A thruster's propeller is built in layers; this one lies between a steel centre and the outer blades. Sizes in mm from the pod end.
- Steel centre: 52 long, hexagonal, 30 across flats from 6 to 46, round at the ends, 29.5 across. It takes the shaft's key and nut.
- Outer layer: PBT with 30% glass, added later. Finished hub 59 across, 52 long.
- Three finished blades, 46 long along the shaft, centred at 26. Thickness 9 at radius 32, 5.8 at 64, 4.4 at 82; half-width 29°, 25° and 25°.
- The core must fill out the thick roots so that no layer is thick, and lock to the outer layer.
- Torque 40 N·m peak, both ways, in seawater.
- 300 sets a year.

A thick plastic section cools slowly and draws voids, so the core's task is to share out the thickness. It is moulded round the steel centre in the same PBT as the outer layer, so that the two fuse.

The hexagon passes the torque. At 40 N·m the pressure near its corners is 40,000 / (6 × 40 × 8.66² / 3) = 6.7 MPa, low for this plastic.

The hub is 52 mm across, which leaves 3.5 mm for the outer layer. Solid, it would be 11 mm thick round the steel. So nine pockets enter from each end, parted by 2.5 mm ribs, with a 3 mm web between the two sets and a 38 mm boss round the steel.

Three blade stubs follow the finished blades' helix out to radius 78. They thin from 4.4 to 1.8 mm, about half the blade or less. Two 4 mm holes in each let the outer layer grip through them.

The model, in FreeCAD:

```python
"""Propeller core."""

import math
import FreeCAD as App
import Part
from FreeCAD import Vector

BLADES = 3
BLADE_X = 225
BLADE_L = 44
BLADE_FLARE, BLADE_OFFSET = 22, 4.5  # the straight edges lean out by this angle from so far beside the blade's middle: a pitch of 330 at the tip
BLADE_EDGE = 2
HUB_X, HUB_L, HUB_DRAFT = 199, 52, 0.5  # its radius falls by the draft from the mould's parting to each end
CORE_D, CORE_HOLES, CORE_HOLE_D = 52, (40, 54), 4  # the skins join through the holes
CORE_BLADE = [(20, 4.4, 0.8), (32, 4.4, 0.8), (46, 3.4, 0.75), (62, 2.4, 0.65), (78, 1.8, 0.5)]  # radius, thickness, share of the blade's width
HUB_WALL, HUB_BOSS_D, HUB_RIBS, HUB_RIB_T, HUB_WEB_T = 2.5, 38, 9, 2.5, 3  # the core is hollowed from both ends
INSERT_FLATS, INSERT_END_D, INSERT_END_L = 30, 29.5, 6  # the moulded-in steel centre


def polar(radius, degrees):
    return radius * math.cos(math.radians(degrees)), radius * math.sin(math.radians(degrees))


def polar_copies(shape, count):
    return [shape.rotated(Vector(0, 0, 0), Vector(0, 0, 1), k * 360 / count) for k in range(count)]


def spline(points, **options):
    curve = Part.BSplineCurve()
    curve.interpolate(Points=points, **options)
    return curve.toShape()


def blade_span(radius):
    return math.atan2(BLADE_OFFSET + radius * math.tan(math.radians(BLADE_FLARE)), radius)


def blade_section(radius, thickness, share=1):
    """A lens round the pitch helix, on the plane that crosses the blade at that radius."""
    span = blade_span(radius)
    depth = thickness * math.hypot(1, BLADE_L / (2 * span * radius))
    along = [k / 4 for k in range(-4, 5)]
    upper, lower = [[Vector(radius, radius * math.tan(span * share * u), BLADE_X - HUB_X + BLADE_L * share * u / 2 + side * (depth - (depth - BLADE_EDGE) * abs(u) ** 3) / 2) for u in along] for side in (1, -1)]
    return Part.Wire([
        spline(upper),
        Part.LineSegment(upper[-1], lower[-1]).toShape(),
        spline(lower),
        Part.LineSegment(lower[0], upper[0]).toShape(),
    ])


def parting_point(radius, turn, u):
    """On the blade that is turned so far, at u from -1 (its edge toward the pod) to 1."""
    return Vector(*polar(radius, turn + u * math.degrees(blade_span(radius))), BLADE_X - HUB_X + BLADE_L * u / 2)


def hub_outside(d):
    """Drafted both ways from a parting that climbs along each blade's root and falls to the next."""
    r, span = d / 2, math.degrees(blade_span(d / 2))
    runs = [(k * 360 / BLADES + a, k * 360 / BLADES + b, way) for k in range(BLADES) for a, b, way in ((-span, span, 1), (span, 360 / BLADES - span, -1))]
    along = [k / 8 for k in range(9)]

    def ring(radius, height):
        return Part.Wire([spline([Vector(*polar(radius, a + (b - a) * t), height(way * (2 * t - 1))) for t in along], Parameters=along) for a, b, way in runs])

    return Part.makeLoft([ring(r - HUB_DRAFT, lambda u: 0), ring(r, lambda u: parting_point(r, 0, u).z), ring(r - HUB_DRAFT, lambda u: HUB_L)], True, True)


def pocket_section(inner, outer, rib, z):
    """Between two circles and two ribs of that thickness, with rounded corners."""
    fillet = HUB_RIB_T / 2

    def corner(radius, way, side):
        """The fillet's points on the circle, in its middle and on the rib; way is 1 on the outer circle, -1 on the inner."""
        middle = radius - way * fillet
        angle = side * (180 / HUB_RIBS - math.degrees(math.asin((rib / 2 + fillet) / middle)))
        centre = Vector(*polar(middle, angle), z)
        to_circle = Vector(*polar(way, angle), 0)
        to_rib = Vector(*polar(1, side * (180 / HUB_RIBS + 90)), 0)
        return [centre + d * fillet for d in (to_circle, (to_circle + to_rib).normalize(), to_rib)]

    a, b = corner(outer, 1, -1), corner(outer, 1, 1)
    c, d = corner(inner, -1, 1), corner(inner, -1, -1)
    return Part.Wire([curve.toShape() for curve in (
        Part.Arc(a[0], Vector(outer, 0, z), b[0]),
        Part.Arc(*b),
        Part.LineSegment(b[2], c[2]),
        Part.Arc(*c[::-1]),
        Part.Arc(c[0], Vector(inner, 0, z), d[0]),
        Part.Arc(*d),
        Part.LineSegment(d[2], a[2]),
        Part.Arc(*a[::-1]),
    )])


def hub_pockets():
    """The ring of pockets in the hub's pod end, between its wall and its boss."""
    depth, wall = (HUB_L - HUB_WEB_T) / 2, CORE_D / 2 - HUB_DRAFT - HUB_WALL
    sections = [pocket_section(HUB_BOSS_D / 2 + draft, wall - draft, HUB_RIB_T + 2 * draft, z) for z, draft in ((0, 0), (depth, HUB_DRAFT))]
    return polar_copies(Part.makeLoft(sections, True, True), HUB_RIBS)


def insert_outside():
    radius = INSERT_FLATS / 2 / math.cos(math.pi / 6)
    hexagon = Part.makePolygon([Vector(*polar(radius, 60 * (k % 6)), INSERT_END_L) for k in range(7)])
    flats = Part.Face(hexagon).extrude(Vector(0, 0, HUB_L - 2 * INSERT_END_L))
    return flats.fuse(Part.makeCylinder(INSERT_END_D / 2, HUB_L))


def core_outside():
    stub = Part.makeLoft([blade_section(*row) for row in CORE_BLADE], True, False, False, 8)
    stub = stub.cut([Part.makeCylinder(CORE_HOLE_D / 2, HUB_L, Vector(r, 0, 0)) for r in CORE_HOLES])
    return hub_outside(CORE_D).fuse(polar_copies(stub, BLADES))


def make_propeller_core():
    """The first shot, round the insert; z = 0 on the hub's face toward the pod, and the first blade lies along +x."""
    pockets = hub_pockets()
    pockets += [p.rotated(Vector(0, 0, HUB_L / 2), Vector(1, 0, 0), 180) for p in pockets]
    return core_outside().cut(pockets).cut(insert_outside())


result = make_propeller_core()
Part.show(result)
```
